Beside a robot's shoulder, a 12 mm cable harness hangs in a loose loop next to a swinging crank and rod. A guard must keep them apart.

Heights are from the top of a sheet cover, lengths from the robot's swivel axis (forward is minus), widths from the arm's mid-plane.

- Crank and rod sweep the space out to 34 mm from the mid-plane, but only to 30 mm beside the clip's screw.
- The harness runs at about 50 mm. The guard holds it by a P-clip with an M5 screw 10 mm long, at −42 mm and 73 mm up. From there the loop falls forward and reaches the cover's level by −128 mm. With the lower arm leant back, it runs on to −234 mm before it rises to that arm.
- The cover has two M4 nuts 30 mm from the mid-plane, at −66 and +12 mm. It ends at −94 mm, and the guard must lift out with it.
- The robot's lower arm reaches 65 mm from the mid-plane and swings down ahead of the guard. Fully forward, its rear edge runs from −105 mm and 170 mm up to −148 mm and 99 mm up, and on down toward the front.
- The harness rubs along the guard at every swing.
- 300 a year.

Between 34 mm and the harness there is room for a thin wall only, so I use 2 mm DC01, laser-cut and bent once.

The wall stands 40 to 42 mm from the mid-plane. That leaves 6 mm to the crank and rod, and the clip on its outer face brings the harness to 50 mm. A 6.4 mm hole there takes an M5 clinch nut. The screw's tip stands 6.2 mm inside the wall, 33.8 mm from the mid-plane. That leaves 3.8 mm to the rod, so the screw must be no longer.

The foot turns inward under the linkage, 102 mm long, with two 5 mm holes over the cover's nuts. The wall runs on 90 mm ahead of the foot, to −168 mm, because the loop lies there and the cover does not. Its lower edge stays 5 mm above the cover's level.

It is 121 mm high at most, at −116 mm. From there the front edge falls steeply, so that the lower arm, fully forward, passes 12 mm clear. The wall can therefore not follow the loop to its end: from −168 to −234 mm only 10 mm of air parts the harness from the crank and rod. Whether the loop sways that far must be tried on the first robot, at full speed. The upper corners have 8 mm radii, and all edges are broken so that they do not cut the harness.

The model, in CadQuery:

```python
"""Harness guard. x and y are the brief's lengths and widths; z is from the robot's underside, so the cover's top is at z = 297."""

import math
import cadquery as cq

CLINCH_NUTS = {3: (4.2, 6.3, 1.5), 4: (5.4, 7.9, 2), 5: (6.4, 8.7, 2)}  # shank, body, height
SHEET = 2
SHEET_R = 2
SHEET_HOLE = 5
TROUGH_Z = 295
GUARD_Y, GUARD_FOOT = 42, (-78, 24, 22)  # a wall between the crank and the harness's lane; the foot's ends and its edge
GUARD_TOP = [(-12, 378, 8), (-34, 402, 8), (-116, 410, 8), (-160, 310, 8)]
GUARD_NUTS = [(x, 30) for x in (-66, 12)]
GUARD_CLIP_NUT = (-42, 370)


def outline(plane, *corners):
    """A wire round circles (x, y, r), anticlockwise, joined by tangents. r = 0 is a sharp corner."""
    runs = []
    for (x0, y0, r0), (x1, y1, r1) in zip(corners, corners[1:] + corners[:1]):
        angle = math.atan2(y1 - y0, x1 - x0) - math.acos((r0 - r1) / math.hypot(x1 - x0, y1 - y0))
        normal = cq.Vector(math.cos(angle), math.sin(angle))
        runs.append((cq.Vector(x0, y0) + normal * r0, cq.Vector(x1, y1) + normal * r1))
    start = runs[0][0]
    wire = plane.moveTo(start.x, start.y)
    for (_, b), (c, _) in zip(runs, runs[1:] + runs[:1]):
        wire = wire.lineTo(b.x, b.y)
        if (c - b).Length > 1e-6:
            wire = wire.tangentArcPoint((c.x, c.y), relative=False)
    return wire.close()


def guard_wall():
    """The harness guard's side view above its bend."""
    front, back, _ = GUARD_FOOT
    low = TROUGH_Z + 2 * SHEET + SHEET_R
    return outline(
        cq.Workplane("XZ", origin=(0, GUARD_Y, 0)),
        (front, low + 1, 0), (front, low, 0), (back, low, 0), (back, low + 8, 0), *GUARD_TOP,
    )


(front, back, edge), sole, bend = GUARD_FOOT, TROUGH_Z + SHEET, SHEET + SHEET_R
bend_y, bend_z = GUARD_Y - bend, sole + bend  # the bend's axis
diagonal = math.sqrt(0.5)

foot = (
    cq.Workplane("YZ", origin=(front, 0, 0))
    .moveTo(edge, sole)
    .lineTo(bend_y, sole)
    .threePointArc((bend_y + bend * diagonal, bend_z - bend * diagonal), (GUARD_Y, bend_z))
    .lineTo(GUARD_Y - SHEET, bend_z)
    .threePointArc((bend_y + SHEET_R * diagonal, bend_z - SHEET_R * diagonal), (bend_y, sole + SHEET))
    .lineTo(edge, sole + SHEET)
    .close()
    .extrude(back - front)
)
nut_holes = (
    cq.Workplane("XY", origin=(0, 0, sole))
    .pushPoints(GUARD_NUTS)
    .circle(SHEET_HOLE / 2)
    .extrude(SHEET + 1)
)
clip_hole = (
    cq.Workplane("XZ", origin=(0, GUARD_Y, 0))
    .center(*GUARD_CLIP_NUT)
    .circle(CLINCH_NUTS[5][0] / 2)
    .extrude(SHEET + 1)
)

result = foot.union(guard_wall().extrude(SHEET)).cut(nut_holes).cut(clip_hole)
```
